- Leads the cables through the hollow middle of a robot joint and carries the output's angle to a sensor at the rear.
- Datum: the outer face of the output flange, on the axis; depths run inward.
- Flange: 17 mm bore, 6 deep. The tube turns with it.
- Rotor shaft: 19 mm bore, spinning round the tube at up to 3,030 rpm.
- A rubber lip seal for a 17 mm shaft runs on the tube at depth 8 to 11.
- A ball bearing with a 17 mm bore supports it at 121.5 to 125.5.
- A magnet ring with a 17 mm bore sits at 126.5 to 129.5, flush with the tube's end.
- Through it pass two 2.8 mm power cores, two signal pairs, and their plugs, the largest about 12 mm over its corners.
- 180 a year.

Four neighbours ask for 17 mm, so the outside is one plain diameter, 16.96 mm, from flange to end. Seal, bearing and magnet ring all slide on from the rear.

The bore is 14 mm. The cores' plugs pass it, so a harness can be changed without soldering. That leaves a wall of about 1.5 mm, and 1 mm of air to the spinning shaft.

A collar 21 mm across and 2 thick stops against the flange's outer face. It sets the depth, so the far end comes to 129.5 mm, level with the magnet ring, whose distance to the sensor matters. Adhesive in the flange's bore carries the small torque of seal and bearing. A weak retaining compound holds the bearing's inner ring and the magnet ring on the tube, and lets go when the flange is drawn.

I turn it from 6061 tube, supported by a centre because it is long and thin. Bare aluminium would wear under the rubber lip, so it is hard anodised. Half of a 0.04 mm layer grows outward, which adds 0.04 mm to the diameter, so I turn the outside to 16.92 mm and it finishes at 16.96 mm. The bore is chamfered at both ends to spare the cables.

CAD program (FreeCAD, mm):

```python
"""Large cable tube."""

import FreeCAD as App
import Part
from FreeCAD import Vector

LEAD_IN = 0.5  # chamfer on bores, spigots and shaft ends
SLIP = 0.04  # clearance of a spigot, off the shaft


class JointSize:
    """One size of arm joint. Depths run inward from the housing's front face."""

    def __init__(self, mount, stator_w, bearing, tube_d, standoff):
        self.mount = mount  # where the gear meets the motor housing
        self.stator_w = stator_w
        self.bearing = bearing
        self.tube_d = tube_d
        self.standoff = standoff

    front_bearing = property(lambda s: s.mount + SEAL_W + BEARING_LIP)
    stator = property(lambda s: s.front_bearing + s.bearing[2] + 2.5)
    rear_bearing = property(lambda s: s.stator + s.stator_w + 0.5)
    can_end = property(lambda s: s.rear_bearing + BEARING_LIP)
    brake = property(lambda s: s.can_end + END_PLATE)
    board = property(lambda s: s.brake + s.standoff)
    rings = property(lambda s: s.board - ENCODER_GAP)


SEAL_W = 4
BEARING_LIP = 1.5
END_PLATE = 10
ENCODER_GAP = 2.5
TUBE_WALL = 1.5
LARGE = JointSize(mount=41, stator_w=34, bearing=(25, 37, 7), tube_d=17, standoff=30)
TUBE_COLLAR = 2


def turned(points):
    """Revolves a half section of (radius, z) about the z axis."""
    spots = [Vector(x, 0, z) for x, z in points]
    face = Part.Face(Part.makePolygon(spots + spots[:1]))
    return face.revolve(Vector(0, 0, 0), Vector(0, 0, 1), 360)


def make_cable_tube(s):
    """z = 0 is the output flange's outer face, level with the housing's front face; depths run toward -z.
    Bonded into the flange; the seal and the bearing's outer ring spin round it with the rotor shaft. It shields the cores from the rotor and carries the output's magnet ring."""
    r, bore = (s.tube_d - SLIP) / 2, s.tube_d / 2 - TUBE_WALL
    return turned([
        (bore, TUBE_COLLAR - LEAD_IN), (bore + LEAD_IN, TUBE_COLLAR),
        (r + 2 - LEAD_IN, TUBE_COLLAR), (r + 2, TUBE_COLLAR - LEAD_IN),
        (r + 2, 0), (r, 0),
        (r, -s.rings + LEAD_IN), (r - LEAD_IN, -s.rings),
        (bore + LEAD_IN, -s.rings), (bore, -s.rings + LEAD_IN),
    ])


result = make_cable_tube(LARGE)
Part.show(result)
```
